Needed: 800 oil cylinders a year for the small coil-overs of an indoor robot car. Measure depths down the axis from the upper mounting pin. A cap with an M16x1 inside thread between 10.5 and 14.7 ends at depth 16.5, and clamps a 1 mm diaphragm that it seats at 8.5. A piston of 11.92 mm works in the oil, on a 4 mm rod that leaves downward. A brass guide, 10.04 mm across and 2 long, belongs with its top at 28.7, and a 4 x 1.5 O-ring below it must keep the oil in. The spring around the cylinder is 19.6 mm inside. At full bump a rubber washer 10 mm across strikes the lower end, at depth 33.5, with up to 460 N.

Bore, guide seat and seal room must share one axis or the rod binds, so all are turned from the top in one chucking, in 6061-T6.

The bore is 12 mm, 0.08 over the piston. It steps to 10 mm for the guide, which is pressed in by 0.04. Under that is a room of 6.5 mm diameter and 1.7 length. Between its wall and the rod the O-ring's 1.5 mm cord has 1.25 mm, so it is squeezed by a sixth. A floor 1.1 mm thick with a 4.2 mm hole holds the ring in. The bump washer reaches well beyond the seal room, so solid metal backs most of it.

Outside, 18 mm leaves 0.8 all round inside the spring. At 16.5 a shoulder meets the cap, and the top edge at 9.3 squeezes the diaphragm's rim by 0.2. Two flats 16 mm apart at the lower end take a thin spanner for tightening the cap.

The model, in CadQuery:

```python
"""Damper body."""

import cadquery as cq

SIDES = (1, -1)
SPRING_TOP = 8.5
CAP_THREAD = 16
CAP_END = 16.5
CAP_THREAD_TOP = 10.5
DAMPER_OD, DAMPER_BORE, DAMPER_END = 18, 12, 33.5
DAMPER_FLATS = (16, 4)
DAMPER_TOP = SPRING_TOP + 0.8
GUIDE_TOP = 28.7
GUIDE_D = 10
GUIDE_L = 2
SEAL_ROOM = (6.5, 1.7)
ROD_D = 4


def turned(profile):
    """The body of revolution about z of corners (radius, z)."""
    return cq.Workplane("XZ").polyline(profile).close().revolve(360, (0, 0, 0), (0, 1, 0))


DAMPER_INSIDE = [(DAMPER_BORE / 2 + 0.3, -DAMPER_TOP), (DAMPER_BORE / 2, -DAMPER_TOP - 0.8), (DAMPER_BORE / 2, -GUIDE_TOP - 0.2),
                 (GUIDE_D / 2 + 0.2, -GUIDE_TOP - 0.2), (GUIDE_D / 2, -GUIDE_TOP - 0.4), (GUIDE_D / 2, -GUIDE_TOP - GUIDE_L),
                 (SEAL_ROOM[0] / 2, -GUIDE_TOP - GUIDE_L), (SEAL_ROOM[0] / 2, -GUIDE_TOP - GUIDE_L - SEAL_ROOM[1]),
                 (ROD_D / 2 + 0.1, -GUIDE_TOP - GUIDE_L - SEAL_ROOM[1]), (ROD_D / 2 + 0.1, -DAMPER_END)]
DAMPER_OUTSIDE = [(DAMPER_OD / 2 - 1, -DAMPER_END), (DAMPER_OD / 2, 1 - DAMPER_END), (DAMPER_OD / 2, -CAP_END), (CAP_THREAD / 2, -CAP_END),
                  (CAP_THREAD / 2, -CAP_THREAD_TOP - 0.9), (CAP_THREAD / 2 - 0.65, -CAP_THREAD_TOP - 0.25), (CAP_THREAD / 2 - 0.65, -DAMPER_TOP)]

flats = (  # for a thin spanner
    cq.Workplane("XY", origin=(0, 0, -DAMPER_END))
    .pushPoints([(0, s * (DAMPER_FLATS[0] + DAMPER_OD) / 2) for s in SIDES])
    .rect(DAMPER_OD, DAMPER_OD)
    .extrude(DAMPER_FLATS[1])
)

result = turned(DAMPER_INSIDE + DAMPER_OUTSIDE).cut(flats)
```
